This plate tops a lamp burner, carries the chimney and lets in the air. Datum: burner axis, z = 0 at its top face in the middle; front is -y.

- Below: the base's round rim, 36.8 mm across, with four tabs 5.1 mm wide and 0.4 thick at 45, 135, 225 and 315 degrees, to be folded over the plate. They hold it against 16 N upward.
- Through it: wick tube 23.2 × 3.4 mm, and a 2 mm vent at y = -2.7.
- Chimney foot: 76.2 mm outside, glass 2 to 3 mm.
- Dome, 54 mm across: an 18 mm wide tab in front; at the back a 6 mm tongue, curled to a 1 mm inside radius about y = 28, and a stop tab, 8.6 mm long and narrowing from 18 to 8 mm, that must halt it at 70 degrees.
- Springs underneath, each on two 2 mm rivets at radius 21.7, ±3 mm: at the tabs' four angles and in front.
- A shaft passes below z = -6.9.

Air: 0.10 l/s at 1 Pa, inside and outside the dome. 50,000 yearly.

The chimney sets the size: 77 mm across. I draw the plate from 0.6 mm quarter-hard brass, with a raised deck and a ledge 3.6 mm lower. The curled rim stiffens the edge and ends at z = -6.0, clear of the shaft.

The foot stands on 36 ribs, 0.6 mm high, with crests from radius 35 to 37.1. Even 2 mm glass gets 1 mm of bearing, and air passes beneath it. A 2.2 mm hole between each two ribs gives 137 mm² outside the dome. Ten slots in the deck give 157 mm² inside it. At 1 Pa, 294 mm² × 1.29 m/s × 0.6 = 0.23 l/s.

Between two openings at the back, a bridge 1.6 mm wide is left as the hinge's pin. Its half-diagonal is 0.85 mm, so it turns inside the 1 mm curl. The window's inner edge, at y = 21.3, is the dome's stop.

All openings are punched after drawing, so the draw cannot distort them. The rim is curled last.

CAD program (FreeCAD, mm):

```python
"""Air plate, pierced and with its edge curled."""

import math

import FreeCAD as App
import Part
from FreeCAD import Vector

SHEET = 0.4
BASE_R = 18.4
CLINCH_SLOT = (1.2, 5.3)
FIT = 0.2  # play of tubes, tabs and rivets in their openings
WICK_W = 22
WICK_T = 2.5
TUBE_W, TUBE_T = WICK_W + 2 * SHEET + 0.4, WICK_T + 2 * SHEET + 0.1
VENT_D = 2
VENT_Y = -(TUBE_T + VENT_D) / 2
PLATE_R = 38.5
PLATE_T, STEP_R, STEP_H, CURL_R, CURL_ANGLE = 0.6, 32.7, 3.6, 1.2, 170
RIBS, RIB_H, RIB_ENDS = 36, 0.6, (35, 37.1)  # the chimney stands on these, and air passes under it
OUTER_AIR_D, OUTER_AIR_R = 2.2, 34.9  # a hole between each two ribs feeds the room between dome and chimney
AIR_W, AIR_ENDS = 2.6, (20.6, 24.6)  # slots that feed the dome
DOME_R = 27
TAB_W = 18
HINGE_W = 6
HINGE_SLOT = 1.5
BRIDGE_W = 1.6
KNUCKLE_R = 1
HINGE_Y = DOME_R + KNUCKLE_R
STOP_Y = 21.3
PRONG_ANGLES = range(45, 360, 90)
CATCH_ANGLE = 270
RIVET_D = 2
RIVET_R = 21.7
RIVET_Y = (-3, 3)
STEP_FILLETS = (1.6, 1)  # outer face of the step, top and foot

ORIGIN, X_AXIS, Z_AXIS = Vector(0, 0, 0), Vector(1, 0, 0), Vector(0, 0, 1)
depth = STEP_H + PLATE_T


def turned(x, y, angle):
    a = math.radians(angle)
    return x * math.cos(a) - y * math.sin(a), x * math.sin(a) + y * math.cos(a)


def outline(*steps):
    """A closed face; each step is the end of a line, or a midpoint and the end of an arc."""
    edges = []
    here = steps[-1][-1]
    for step in steps:
        curve = Part.LineSegment(here, *step) if len(step) == 1 else Part.Arc(here, *step)
        edges.append(curve.toShape())
        here = step[-1]
    return Part.Face(Part.Wire(edges))


def upright_edges(solid):
    return [e for e in solid.Edges if abs(e.Vertexes[0].Z - e.Vertexes[-1].Z) > depth / 2]


def oblong(length, width, radius):
    """A rectangle with rounded corners, as deep as the plate."""
    box = Part.makeBox(length, width, depth, Vector(-length / 2, -width / 2, -depth))
    return box.makeFillet(radius, upright_edges(box))


def slot(length, width):
    """A slot with round ends, as deep as the plate."""
    r = width / 2
    x = length / 2 - r
    face = outline(
        (Vector(x, -r, 0),),
        (Vector(x + r, 0, 0), Vector(x, r, 0)),
        (Vector(-x, r, 0),),
        (Vector(-x - r, 0, 0), Vector(-x, -r, 0)),
    )
    return face.extrude(Vector(0, 0, -depth))


def hole(diameter, x, y):
    return Part.makeCylinder(diameter / 2, depth, Vector(x, y, -depth))


def polar(shape, radius, angles):
    moved = shape.translated(Vector(radius, 0, 0))
    return [moved.rotated(ORIGIN, Z_AXIS, a) for a in angles]


PRONG_RIVETS = [turned(RIVET_R, y, a) for a in PRONG_ANGLES for y in RIVET_Y]
CATCH_RIVETS = [turned(RIVET_R, y, CATCH_ANGLE) for y in RIVET_Y]
TAB_X, BRIDGE_Y = TAB_W / 2 + FIT, HINGE_Y - BRIDGE_W / 2


def rib(radius, arc):
    """A round bar with round ends, or its upper half; its axis lies in the underside of the plate's ledge."""
    start, end = RIB_ENDS
    k = radius * math.sqrt(0.5)
    z = -STEP_H - PLATE_T
    face = outline(
        (Vector(start - radius, 0, z),),
        (Vector(start - k, k, z), Vector(start, radius, z)),
        (Vector(end, radius, z),),
        (Vector(end + k, k, z), Vector(end + radius, 0, z)),
    )
    return face.revolve(Vector(0, 0, z), X_AXIS, arc)


def ring_of_ribs(bar):
    return polar(bar, 0, [i * 360 / RIBS for i in range(RIBS)])


def curl_point(radius, angle):
    """A point of the curled edge, by its angle from the top of the curl."""
    a = math.radians(angle)
    return Vector(PLATE_R - CURL_R + radius * math.sin(a), 0, -STEP_H - CURL_R + radius * math.cos(a))


# the round shell with its step and curled edge
top_r, foot_r = STEP_FILLETS
inner_curl_r = CURL_R - PLATE_T
top_centre = Vector(STEP_R - top_r, 0, -top_r)
foot_centre = Vector(STEP_R + foot_r, 0, -STEP_H + foot_r)
diagonal = Vector(math.sqrt(0.5), 0, math.sqrt(0.5))
profile = outline(
    (Vector(0, 0, 0),),
    (Vector(STEP_R - top_r, 0, 0),),
    (top_centre + diagonal * top_r, Vector(STEP_R, 0, -top_r)),
    (Vector(STEP_R, 0, -STEP_H + foot_r),),
    (foot_centre - diagonal * foot_r, Vector(STEP_R + foot_r, 0, -STEP_H)),
    (Vector(PLATE_R - CURL_R, 0, -STEP_H),),
    (curl_point(CURL_R, CURL_ANGLE / 2), curl_point(CURL_R, CURL_ANGLE)),
    (curl_point(inner_curl_r, CURL_ANGLE),),
    (curl_point(inner_curl_r, CURL_ANGLE / 2), curl_point(inner_curl_r, 0)),
    (Vector(STEP_R + foot_r, 0, -STEP_H - PLATE_T),),
    (foot_centre - diagonal * (foot_r + PLATE_T), Vector(STEP_R - PLATE_T, 0, -STEP_H + foot_r)),
    (Vector(STEP_R - PLATE_T, 0, -top_r),),
    (top_centre + diagonal * (top_r - PLATE_T), Vector(STEP_R - top_r, 0, -PLATE_T)),
    (Vector(0, 0, -PLATE_T),),
)
plate = profile.revolve(ORIGIN, Z_AXIS, 360)

ridge, groove = rib(RIB_H + PLATE_T, 180), rib(RIB_H, 360)
plate = plate.fuse(ring_of_ribs(ridge)).cut(ring_of_ribs(groove))

catch_slot = Part.Face(Part.makePolygon([
    Vector(-TAB_X, -24.7, 0),
    Vector(-TAB_X, -26.1, 0),
    Vector(0, -29.4, 0),
    Vector(TAB_X, -26.1, 0),
    Vector(TAB_X, -24.7, 0),
    Vector(-TAB_X, -24.7, 0),
])).extrude(Vector(0, 0, -depth))
catch_slot = catch_slot.makeFillet(
    26, [e for e in upright_edges(catch_slot) if abs(e.Vertexes[0].X) < 0.001]
)
catch_slot = catch_slot.makeFillet(
    0.3, [e for e in upright_edges(catch_slot) if abs(e.Vertexes[0].X) > TAB_X - 0.001]
)

air_r = sum(AIR_ENDS) / 2
air_length = AIR_ENDS[1] - AIR_ENDS[0] + AIR_W
openings = [
    # The opening for wick tube and vent
    slot(TUBE_W + FIT, TUBE_T + FIT),
    slot(-VENT_Y + VENT_D + FIT, VENT_D + FIT)
    .rotated(ORIGIN, Z_AXIS, 90)
    .translated(Vector(0, VENT_Y / 2, 0)),
    # behind the bridge
    oblong(HINGE_W + 2 * FIT, HINGE_SLOT, 0.3)
    .translated(Vector(0, BRIDGE_Y + BRIDGE_W + HINGE_SLOT / 2, 0)),
    # the stop tab's window
    oblong(2 * TAB_X, BRIDGE_Y - STOP_Y, 1)
    .translated(Vector(0, (STOP_Y + BRIDGE_Y) / 2, 0)),
    # curved, for the catch tab
    catch_slot,
]
# clinch slots for the base's four tabs
openings += polar(oblong(*CLINCH_SLOT, 0.2), BASE_R + 0.15 - CLINCH_SLOT[0] / 2, PRONG_ANGLES)
# slots that feed the dome
openings += polar(slot(air_length, AIR_W), air_r, [*range(-20, 21, 10), *range(160, 201, 10)])
# air holes between the ribs
openings += polar(hole(OUTER_AIR_D, 0, 0), OUTER_AIR_R, [(i + 0.5) * 360 / RIBS for i in range(RIBS)])
# rivet holes
openings += [hole(RIVET_D + FIT, x, y) for x, y in PRONG_RIVETS + CATCH_RIVETS]

result = plate.cut(openings).removeSplitter()
Part.show(result)
```
